A box of air valves, 300 mm square and 7.5 kg, hangs beside an 80 mm square post of a washing line, and two of these parts carry it. From the post's near face, the box's middle is 310 mm away. Its back lies 4 mm in front of the post's middle plane and has four M8 threads, 14 mm deep, 240 mm apart across and 120 mm apart in height. Someone may lean on the middle of the box's front with 300 N. Hoses enter from below and the hall is hosed down. Ten a year.

Two level bars, one behind each pair of threads, reach from the post to the box's far edge. Each is a 460 mm length of stainless 304 flat, 40 x 8 mm, sawn and drilled. It stands on edge, so the box's weight hardly bends it and water runs off.

Leaning on the front decides the thickness. Each bar takes 150 N at 310 mm, 46.5 Nm, which bends it the weak way with 109 MPa at the post. A bar 5 mm thick would reach 279 MPa and stay bent.

With 8 mm, a bar centred on the post also puts its front face exactly where the box's back has to be. Two 9 mm holes, 30 and 270 mm from the free end, take M8 bolts from behind. The other end is welded to the post.

The part in build123d (millimetres):

```python
"""Valve box bar. Drawn along z, from its free end at z = 0 to the post; x is up and y points to the box."""

import math
from build123d import *

Y = Vector(0, 1, 0)
SIDES = (-1, 1)
CUT = Mode.SUBTRACT
UPRIGHT = (Align.CENTER, Align.CENTER, Align.MIN)


def sin(angle):
    return math.sin(math.radians(angle))


def cos(angle):
    return math.cos(math.radians(angle))


FLAT_40 = {"type": "rect", "w": 40, "h": 8}
CLEAR = {5: 5.5, 6: 6.6, 8: 9, 10: 11, 12: 13.5, 16: 17.5, 18: 18.5, 22: 22.5}
POST_XS = (-2700, -1400, -100, 1200)
BEAM_Y = -940
VALVE_BOX, VALVE_BOX_BOLTS = (850, BEAM_Y - 4, 780), (240, 120)


def on(point, way, across=None):
    """The place whose z points along way."""
    return Location(Plane(origin=point, x_dir=across, z_dir=way))


def drill(d, points, way, depth):
    if points:
        with Locations(*[on(point, way) for point in points]):
            Cylinder(d / 2, depth, align=UPRIGHT, mode=CUT)


def prism(plane, sketch, start, end, mode=Mode.ADD):
    extrude(plane.offset(start) * sketch, amount=end - start, dir=plane.z_dir, mode=mode)


def sawn(stock, length, start=0, end=0):
    """A length of stock along z; its ends are mitred about y."""
    spare = 200
    prism(Plane.XY, stock_section(stock), -spare * bool(start), length + spare * bool(end))
    if start:
        split(bisect_by=Plane((0, 0, 0), z_dir=(-sin(start), 0, cos(start))), keep=Keep.TOP)
    if end:
        split(bisect_by=Plane((0, 0, length), z_dir=(-sin(end), 0, cos(end))), keep=Keep.BOTTOM)


def stock_section(stock):
    with BuildSketch() as sketch:
        if "d" in stock:
            Circle(stock["d"] / 2)
            if "wall" in stock:
                Circle(stock["d"] / 2 - stock["wall"], mode=CUT)
        elif stock["type"] == "box":
            RectangleRounded(stock["w"], stock["h"], stock["r"])
            RectangleRounded(stock["w"] - 2 * stock["wall"], stock["h"] - 2 * stock["wall"], stock["r"] - stock["wall"], mode=CUT)
        elif stock["type"] == "polygon":
            Polygon(*stock["outline"], align=None)
        elif stock["type"] == "angle":
            Rectangle(stock["w"], stock["wall"], align=Align.MIN)
            Rectangle(stock["wall"], stock["h"], align=Align.MIN)
        else:
            Rectangle(stock["w"], stock["h"])
    return sketch.sketch


def bar(stock, length, start=0, end=0, holes=()):
    """Sawn stock; holes are (diameter, points, way, depth)."""
    with BuildPart() as part:
        sawn(stock, length, start, end)
        for hole in holes:
            drill(*hole)
    return part.part


length = POST_XS[3] - 40 - VALVE_BOX[0] + 150

result = bar(FLAT_40, length, holes=[(CLEAR[8], [(0, -4, 150 + s * VALVE_BOX_BOLTS[0] / 2) for s in SIDES], Y, 8)])
```
